Two servo motors on a robot's shoulder need a cover against knocks and dirt. Datum: first axis Z, floor Z 0, X forward, Y left, mm.

One motor stands upright at X 0, Y 110, 130 square, from Z 368 to 560. The other lies along Y at X 150, Z 525, also 130 square, and ends at Y 188. The cover meets an iron upright whose edge is at Y 40, with its front at X 264 and its top at Z 639. Cables come in behind that upright, at X below 36. A steel stay supports the roof from inside at Z 660.7 over Y 52, falling 1.5° outward, with M6 threads at X/Y −52/105, −8/152 and 6/64. The stay's leg comes up from below, beyond the upright motor, at X −64 to 15 and Y 186 to 190. A pillar ends at Y 196 with an M6 thread at X 230, Z 525. The cover has to come off sideways for service. Yearly need: 2,000.

Both motors fit under one box-shaped shell that slides off toward +Y. At 2,000 a year a mould is justified, so it is injection-moulded in ABS, coloured through, with an even 3 mm wall.

The open side starts at Y 42, 2 mm clear of the iron edge. From there every wall tapers by 1.5° to the closed end at Y 199, which frees it from the mould and matches the sloping stay. The end wall's inside is at Y 196, 8 mm beyond the lying motor. A 22 mm radius runs round the end.

The upright motor and the stay's leg pass through the underside, so I open the floor there, 172 mm wide at the mouth and as far as Y 192, 2 mm beyond the leg. The opening's sides lean 3.5° so that the two mould halves can shut against each other. Four 6.6 mm holes, three in the roof and one in the end, are drilled in a jig after moulding.

CAD program (build123d, mm):

```python
"""Shoulder cover."""

import math
from build123d import *

J2_HIGH = 525
FRONT, BACK, LEFT, RIGHT, UP, DOWN = (Vector(v) for v in ((1, 0, 0), (-1, 0, 0), (0, 1, 0), (0, -1, 0), (0, 0, 1), (0, 0, -1)))


def spot(at, axis):
    """The plane through a point, with its Z along the axis."""
    axis = Vector(axis).normalized()
    across = LEFT if abs(axis.X) > 0.9 else FRONT
    return Plane(Vector(at), across - axis * across.dot(axis), axis)


def on(axis, level, points):
    """Points on a face that is square to the axis: (y, z) across X, (x, z) across Y, (x, y) across Z."""
    k = [abs(c) for c in axis].index(1)
    return [Vector(*p[:k], level, *p[k:2]) for p in points]


def oblong(u0, v0, u1, v1, r=0):
    """An outline is a list of corners (u, v, radius)."""
    return [(u0, v0, r), (u1, v0, r), (u1, v1, r), (u0, v1, r)]


CLEARANCE = {3: 3.4, 4: 4.5, 5: 5.5, 6: 6.6, 8: 9, 10: 11, 12: 13.5, 16: 18}
COUNTERBORE = {4: 7.5, 5: 10, 6: 11, 8: 14, 10: 17.5}
DRAFT = 1.5
NOTCH_DRAFT = 3.5
SEAM_Y = 40
HOOD = [(-108, 415, 30), (264, 415, 55), (264, 639, 38), (75, 639, 40), (25, 664, 40), (-108, 664, 34)]
HOOD_END, HOOD_WALL, HOOD_TOP, HOOD_SCREWS, PILLAR_AT = 199, 3, 664, [(-52, 105), (-8, 152), (6, 64)], (230, J2_HIGH)
PEDESTAL_Y = 186
FEATURES = []  # a record of the holes that are cut; the shape doesn't depend on it


def note(kind, **sizes):
    FEATURES.append({"kind": kind, **sizes})


def corners(outline, inset=0):
    """Each corner of an outline, moved inward, as the start, middle and end of its arc."""
    points = [Vector(p[0], p[1]) for p in outline]
    hand = math.copysign(1, sum(a.cross(b).Z for a, b in zip(points, points[1:] + points[:1])))
    arcs = []
    for k, p in enumerate(points):
        a, b = (p - points[k - 1]).normalized(), (points[(k + 1) % len(points)] - p).normalized()
        turn = math.atan2(a.cross(b).Z, a.dot(b)) * hand
        inward = UP.cross(a + b).normalized() * hand
        p += inward * (inset / math.cos(turn / 2))
        r = max(outline[k][2] - math.copysign(1, turn) * inset, 1) if outline[k][2] else 0
        reach, sag = r * abs(math.tan(turn / 2)), math.copysign(r / math.cos(turn / 2) - r, turn)
        arcs.append([tuple(q)[:2] for q in (p - a * reach, p + inward * sag, p + b * reach)])
    return arcs


def sketch(axis, level, outline, inset=0):
    arcs = [on(axis, level, arc) for arc in corners(outline, inset)]
    edges = []
    for arc, following in zip(arcs, arcs[1:] + arcs[:1]):
        if (arc[0] - arc[2]).length > 1e-6:
            edges.append(Edge.make_three_point_arc(*arc))
        if (arc[2] - following[0]).length > 1e-6:
            edges.append(Edge.make_line(arc[2], following[0]))
    return Face(Wire(edges))


def drafted(axis, outline, parting, *ends, inset=0, draft=DRAFT):
    """A block that tapers away from its parting to each end (level, edge radius)."""
    slope = math.tan(math.radians(draft))
    with BuildPart() as block:
        loft([sketch(axis, level, outline, inset + slope * abs(level - parting)) for level in sorted([parting, *(e[0] for e in ends)])], ruled=True)
        for level, radius in ends:
            if radius:
                fillet(block.faces().sort_by(Axis((0, 0, 0), axis))[-1 if level > parting else 0].edges(), radius)
    return block.part


def spun(at, axis, profile):
    """A body of revolution from corners (radius, height) or (radius, height, corner radius)."""
    return spot(at, axis) * Solid.revolve(sketch(LEFT, 0, [(*p, 0)[:3] for p in profile]), 360, Axis.Z)


def sink(points, axis, profile):
    """Cuts a round form into a face at each point. The axis points out of the face."""
    add([spun(p, axis, profile) for p in points], mode=Mode.SUBTRACT)


def drill(points, axis, d, depth):
    note("drill", points=points, axis=axis, d=d, depth=depth)
    sink(points, axis, [(0, 1), (d / 2, 1), (d / 2, -depth), (0, -depth - d / 2 * math.tan(math.radians(20)))])


def bore(points, axis, d, depth, above=0):
    """A flat-bottomed recess; above: what is cleared over the face too."""
    note("bore", points=points, axis=axis, d=d, depth=depth, above=above, fit=False)
    sink(points, axis, oblong(0, -depth, d / 2, above))


def screw_holes(points, axis, m, depth, counterbore=0, countersunk=False):
    drill(points, axis, CLEARANCE[m], depth + 0.5)
    if counterbore:
        bore(points, axis, COUNTERBORE[m], counterbore)
    if countersunk:
        note("countersink", points=points, axis=axis, d=2.24 * m)
        sink(points, axis, [(0, 0), (1.12 * m, 0), (0, -1.12 * m)])


def hood_body(wall=0):
    return drafted(LEFT, HOOD, SEAM_Y + 2, (HOOD_END - wall, 22 - wall), inset=wall)


def hood_notch():
    return drafted(LEFT, oblong(-86, 390, 86, 450, 12), SEAM_Y + 2, (PEDESTAL_Y + 6, 0), draft=NOTCH_DRAFT)


HOOD_ROOF = Vector(0, math.sin(math.radians(DRAFT)), math.cos(math.radians(DRAFT)))


def hood_roof(y, under=0):
    return HOOD_TOP - under - (y - SEAM_Y - 2) * math.tan(math.radians(DRAFT))


HOOD_ROOF_SCREWS = [Vector(x, y, hood_roof(y)) for x, y in HOOD_SCREWS]

with BuildPart() as cover:
    add(hood_body())
    add(hood_body(HOOD_WALL), mode=Mode.SUBTRACT)
    add(hood_notch(), mode=Mode.SUBTRACT)  # round the upright motor and the stay's leg
    screw_holes(HOOD_ROOF_SCREWS, HOOD_ROOF, 6, HOOD_WALL)
    screw_holes(on(LEFT, HOOD_END, [PILLAR_AT]), LEFT, 6, HOOD_WALL)

result = cover.part
```
